Spray liquid flows through this part from a tee under a drone's motor out to a nozzle elbow, and the part also carries the elbow. The two sockets face each other on a line that slopes 11° down; their mouths are 109 mm apart, and each takes 14 mm of a round end in a 16.5 mm bore. Flow is 0.6 L/min at 3 bar. Crops or hands may catch the nozzle with 50 N, which acts 135 mm from the tee's mouth. There are eight in a drone, 4,000 a year, always wet with farm chemicals.

A straight tube is enough, since the sockets already hold the slope. It is 16 mm across, which leaves a bond line in the 16.5 mm bores, and 137 mm long: the 109 mm between the mouths plus 14 mm in each.

The knock decides the wall, not the pressure. With 1 mm, 50 N at 135 mm gives 6,750 N mm / 166 mm³ = 41 MPa at the tee, far below the yield of 6063-T6. At 3 bar the wall bears only about 2 MPa. The 14 mm bore is far more than 0.6 L/min needs.

Stock tube is sawn to length, tumbled to clear burrs that could reach the nozzle, and anodised. There are no holes or threads: both ends are bonded, which also seals them.

CAD program (OpenSCAD, mm):

```openscad
// Fork pipe.

$fn = 96;

PIPE_D = 16;
PIPE_WALL = 1;
PIPE_SEAT = 14;
FORK_HALF = 162;
FORK_SLOPE = 11;
TEE_OUT = 30;
ELBOW_OUT = 26;
BOOM_L = round(10 * (FORK_HALF / cos(FORK_SLOPE) - TEE_OUT - ELBOW_OUT + 2 * PIPE_SEAT)) / 10;

module ring(bore, outside, high) {
    linear_extrude(height = high)
        difference() {
            circle(d = outside);
            circle(d = bore);
        }
}

ring(PIPE_D - 2 * PIPE_WALL, PIPE_D, BOOM_L);
```
